At each end of a small racing quadcopter, two arms splay out from the body on top of a bottom plate. This piece lies on the arms and ties their roots together.

Measured from the craft's centre, x across and y toward the end:
- M3 bolts pass at (±14.3, 30.8) and (±30.3, 42.8). Each arm is 6.5 mm wide and runs along the line through its two bolts.
- A 5 mm round post stands on each inner bolt, a 5.5 mm hexagon nut on each outer one.
- A circuit board reaches y = 24.5 within 9 mm of the centreline. At the nose, a wire harness 8 mm wide loops out to y = 28.6.
- With 17 N of lift at the motor, an arm pushes up with 70 N at its outer bolt and down with 53 N at its inner one. Crashes also swing the arms sideways.
- Same piece at nose and tail, so 2,000 a year. Every gram counts.

The arm's upward push goes straight into the nut above it, so the sheet mainly spreads the clamping and holds the bolts' upper ends. With the bottom plate below, each bolt is then supported on both sides of the arm when a crash swings it. That allows 1.5 mm of aluminium 7075-T6.

The outline follows the load: a radius of 3.8 mm round each outer hole, 5 mm round each inner one, and a link across the middle. The 3.2 mm holes keep at least 2.2 mm of metal beside them. Two hollow arcs narrow the link to 6.8 mm and hold its inner edge at y = 31.5 on the centreline, 7 mm clear of the board. Toward the posts that edge slopes back, to y = 30.7 at the harness's side, 4 mm out. That leaves the wires about 2 mm. With both arcs 2 mm further in, the piece would be 0.2 g lighter but leave only 0.1 mm there, so in flight the wires would shake against the aluminium and could chafe through.

It is milled from flat sheet in one outline and four holes. Being symmetrical from left to right, it serves the other end when turned half round.

The part in FreeCAD (millimetres):

```python
"""Brace."""

import math
import FreeCAD as App
import Part
from FreeCAD import Vector

CORNERS = [(-1, -1), (1, -1), (1, 1), (-1, 1)]  # motors 1 to 4
WHEELBASE = 227
MOTOR_XY = WHEELBASE / 2 / math.sqrt(2)
POST_X, POST_Y = 14.3, 30.8  # standoffs, on the inner arm bolts
ARM_ANGLE = math.atan2(MOTOR_XY - POST_Y, MOTOR_XY - POST_X)
BOLT_PITCH = 20
BOLT_X, BOLT_Y = POST_X + BOLT_PITCH * math.cos(ARM_ANGLE), POST_Y + BOLT_PITCH * math.sin(ARM_ANGLE)
M3_CLEAR = 3.2
BRACE_T = 1.5
EAR_R = 3.8


def mirrored_x(half):
    """A whole outline from its +x half, which runs from -y to +y."""
    return half + [(-x, y, r) for x, y, r in half[::-1] if x]


BRACE_OUTLINE = mirrored_x([(0, 21.5, -10), (POST_X, POST_Y, 5), (BOLT_X, BOLT_Y, EAR_R), (0, 78.3, -40)])  # the first hollow leaves the wire harness 2 mm
POSTS = [(sx * POST_X, sy * POST_Y) for sx, sy in CORNERS]
BOLTS = [(sx * BOLT_X, sy * BOLT_Y) for sx, sy in CORNERS]
BRACE_BOLTS = POSTS[2:] + BOLTS[2:]


def tangents(arcs):
    """For each arc of an outline: where it starts, its middle, and where it ends."""
    normals = []
    for (x0, y0, r0), (x1, y1, r1) in zip(arcs, arcs[1:] + arcs[:1]):
        normals.append(math.atan2(y1 - y0, x1 - x0) - math.acos((r0 - r1) / math.hypot(x1 - x0, y1 - y0)))
    spans = []
    for (x, y, r), start, end in zip(arcs, normals[-1:] + normals, normals):
        turn = (end - start) % math.tau if r > 0 else -((start - end) % math.tau)
        spans.append([Vector(x + r * math.cos(start + f * turn), y + r * math.sin(start + f * turn), 0) for f in (0, 0.5, 1)])
    return spans


def outline(arcs):
    spans = tangents(arcs)
    edges = []
    for span, following in zip(spans, spans[1:] + spans[:1]):
        edges.append(Part.Arc(*span).toShape())
        edges.append(Part.LineSegment(span[2], following[0]).toShape())
    return Part.Face(Part.Wire(edges))


plate = outline(BRACE_OUTLINE).extrude(Vector(0, 0, BRACE_T))
holes = [Part.makeCylinder(M3_CLEAR / 2, BRACE_T, Vector(x, y, 0)) for x, y in BRACE_BOLTS]

result = plate.cut(holes)
Part.show(result)
```
